This body joins a robot joint's ring gear, output bearing, motor adapter and arm. Heights run from its motor-side face, z = 0.

- Ring gear: iron, 85 h7, enters from z = 0 and stops at z = 7. Twelve M4 screws on a 75 mm circle, first at 15°, reach 7.1 mm further.
- Output bearing: steel, 85 across, sits at z = 27.5 with a 68.99 mm spigot 3 long. Sixteen M3 screws on 79 mm, first at 0°, reach 6 mm in.
- The seats for both must be coaxial within 0.02 mm, and keep their fits from 10 to 60 °C.
- A cup up to 63.4 mm across turns between them.
- Arm: seat 107 across, 86 H7 bore, eight M5 bolts on 96 mm from the motor's side, first at 0°.
- Adapter: 107 across at z = 0; eight M5 screws midway between those bolts reach 6 mm in.
- Loads: 70 N m about the axis, 156 N m of tilt.
- Grease must not leak at either end.
- 1,000 a year.

Close fits over a 40 K rise decide the material. An 85 mm seat in aluminium would open 0.037 mm more than the steel and iron parts in it, so this is C45, turned from thick-walled tube, drilled and tapped from both ends, and blackened.

The 85 and 69 mm seats are bored to H6. Between them a 66 mm bore leaves 1.3 mm round the cup. Each seat opens into a shallow step for an O-ring: 0.75 mm deep for a 1 mm cord at the adapter, 1.15 for a 1.5 mm cord at the bearing.

Tilt puts 4 × 156 / (16 × 0.079) = 494 N on the worst M3 screw. The M4 and M3 threads come from opposite ends on nearly the same circle, so both are blind, and their drill points stop 0.4 mm apart in height.

The flange is 10 mm thick, with eight 5.5 mm holes and eight M5 threads in turn. A pilot 4 mm high centres it in the arm.

The model, in CadQuery:

```python
"""Housing."""

import math
import cadquery as cq

EDGE = 0.3  # broken edge
LEAD = 0.5  # lead-in chamfer
PILOT_PLAY = 0.03  # off the diameter of a spigot
PITCH = {2.5: 0.45, 3: 0.5, 4: 0.7, 5: 0.8, 6: 1, 8: 1.25}  # ISO coarse threads
TAP_DRILL = {2.5: 2.05, 3: 2.5, 4: 3.3, 5: 4.2, 6: 5, 8: 6.8}
CLEARANCE = {2.5: 2.9, 3: 3.4, 4: 4.5, 5: 5.5, 6: 6.6}  # ISO 273 medium
DRILL_POINT = 140
TAP_LEAD = 2.5  # pitches at a tap's tip that cut no full thread
SCREW_OVER = 0.5  # tolerance on a screw's length
TAP_PAST = {m: round(TAP_LEAD * pitch + SCREW_OVER, 1) for m, pitch in PITCH.items()}  # a blind thread, beyond its screw's tip
GLAND_DEPTH = {1: 0.75, 1.5: 1.15}  # step for an O-ring, by its cord
GLAND_WIDTH = {1: 1.4, 1.5: 2.1}
FLANGE_D = 107
FLANGE_T = 10
MOUNT_PCD = 96
MOUNT_HOLES = 8  # clearance holes, with as many threads between them
MOUNT_M = 5
FRONT_PILOT_D = 86  # h7
FRONT_PILOT_H = 4
BODY_D = 84.5
HOUSING_H = 27.5
HOUSING_BORE = 66
CASE_CORD = 1  # O-ring toward the adapter
LOWER_RING_H = 6.5
UPPER_RING_H = 7.5
RIM_PCD = 79
RIM_M = 3
RIM_SCREWS = 16  # into the housing
RIM_SCREW_L = 20
RIM_THREAD = RIM_SCREW_L - LOWER_RING_H - UPPER_RING_H + TAP_PAST[RIM_M]
RING_SPIGOT_D = 69  # H6 in the housing, like the seat of the circular spline
RING_SPIGOT_H = 3
RING_CORD = 1.5  # O-ring round the spigot
SPLINE_D = 85  # h7
SPLINE_T = 7
SPLINE_PCD = 75
SPLINE_SCREWS = 12
SPLINE_M = 4
SPLINE_SEAT = 4.1  # depth of its counterbores
SPLINE_SCREW_L = 10
SPLINE_THREAD = SPLINE_SCREW_L + SPLINE_SEAT - SPLINE_T + TAP_PAST[SPLINE_M]


def ring_of(pcd, count, first=0):
    """Evenly spaced places on a circle, as (x, y)."""
    angles = [math.radians(first + 360 * k / count) for k in range(count)]
    return [(pcd / 2 * math.cos(a), pcd / 2 * math.sin(a)) for a in angles]


MOUNT_PLACES = ring_of(MOUNT_PCD, MOUNT_HOLES)
ADAPTER_PLACES = ring_of(MOUNT_PCD, MOUNT_HOLES, 180 / MOUNT_HOLES)
RIM_PLACES = ring_of(RIM_PCD, RIM_SCREWS)
SPLINE_PLACES = ring_of(SPLINE_PCD, SPLINE_SCREWS, 180 / SPLINE_SCREWS)


def half_section(*corners):
    """Half section of a round piece. A corner is (diameter, height), with its chamfer as a third size."""
    points = [(c[0] / 2, c[1]) for c in corners]
    outline = []
    for i, (x, z) in enumerate(points):
        if len(corners[i]) == 3:
            for end in (points[i - 1], points[(i + 1) % len(points)]):
                t = corners[i][2] / math.dist((x, z), end)
                outline.append((x + t * (end[0] - x), z + t * (end[1] - z)))
        else:
            outline.append((x, z))
    return cq.Workplane("XZ").polyline(outline).close()


def drill_depth(m, thread):
    """Depth of the tap drill's full diameter under a blind thread."""
    return thread + 1.6 * PITCH[m]


def drill_tip(d):
    return d / 2 / math.tan(math.radians(DRILL_POINT / 2))


def tapped_hole(m, thread):
    """A blind thread with its drilled hole, down from the origin."""
    core, depth = TAP_DRILL[m], drill_depth(m, thread)
    tip = drill_tip(core)
    return half_section(
        (0, 0), (m, 0), (m, -thread), (core, -thread), (core, -depth), (0, -depth - tip)
    ).revolve(360, (0, 0, 0), (0, 1, 0))


pilot, pilot_top, socket = FRONT_PILOT_D - PILOT_PLAY, FLANGE_T + FRONT_PILOT_H, HOUSING_H - RING_SPIGOT_H - EDGE
case_gland, ring_gland = SPLINE_D + 2 * GLAND_WIDTH[CASE_CORD], RING_SPIGOT_D + 2 * GLAND_WIDTH[RING_CORD]
case_step, ring_step = GLAND_DEPTH[CASE_CORD], HOUSING_H - GLAND_DEPTH[RING_CORD]
thread_m4 = tapped_hole(SPLINE_M, SPLINE_THREAD).rotate((0, 0, 0), (1, 0, 0), 180).val()
thread_m3 = tapped_hole(RIM_M, RIM_THREAD).val()
spline_threads = (
    cq.Workplane("XY", origin=(0, 0, SPLINE_T))
    .pushPoints(SPLINE_PLACES)
    .eachpoint(lambda loc: thread_m4.moved(loc), True)
)
rim_threads = (
    cq.Workplane("XY", origin=(0, 0, HOUSING_H))
    .pushPoints(RIM_PLACES)
    .eachpoint(lambda loc: thread_m3.moved(loc), True)
)

housing = (
    half_section(
        (FLANGE_D, 0, EDGE), (FLANGE_D, FLANGE_T, LEAD), (pilot, FLANGE_T), (pilot, pilot_top, EDGE), (BODY_D, pilot_top), (BODY_D, HOUSING_H, EDGE),
        (ring_gland, HOUSING_H), (ring_gland, ring_step), (RING_SPIGOT_D, ring_step, EDGE), (RING_SPIGOT_D, socket), (HOUSING_BORE, socket),
        (HOUSING_BORE, SPLINE_T, EDGE), (SPLINE_D, SPLINE_T), (SPLINE_D, case_step, EDGE), (case_gland, case_step), (case_gland, 0))
    .revolve(360, (0, 0, 0), (0, 1, 0))
    .copyWorkplane(cq.Workplane("XY", origin=(0, 0, FLANGE_T)))
    .pushPoints(MOUNT_PLACES)
    .cskHole(CLEARANCE[MOUNT_M], CLEARANCE[MOUNT_M] + 2 * EDGE, 90, depth=FLANGE_T)
    .copyWorkplane(cq.Workplane("XY", origin=(0, 0, FLANGE_T)))
    .pushPoints(ADAPTER_PLACES)
    .cskHole(MOUNT_M, MOUNT_M + 2 * EDGE, 90, depth=FLANGE_T)
    .cut(spline_threads)
    .cut(rim_threads)
)

result = housing
```
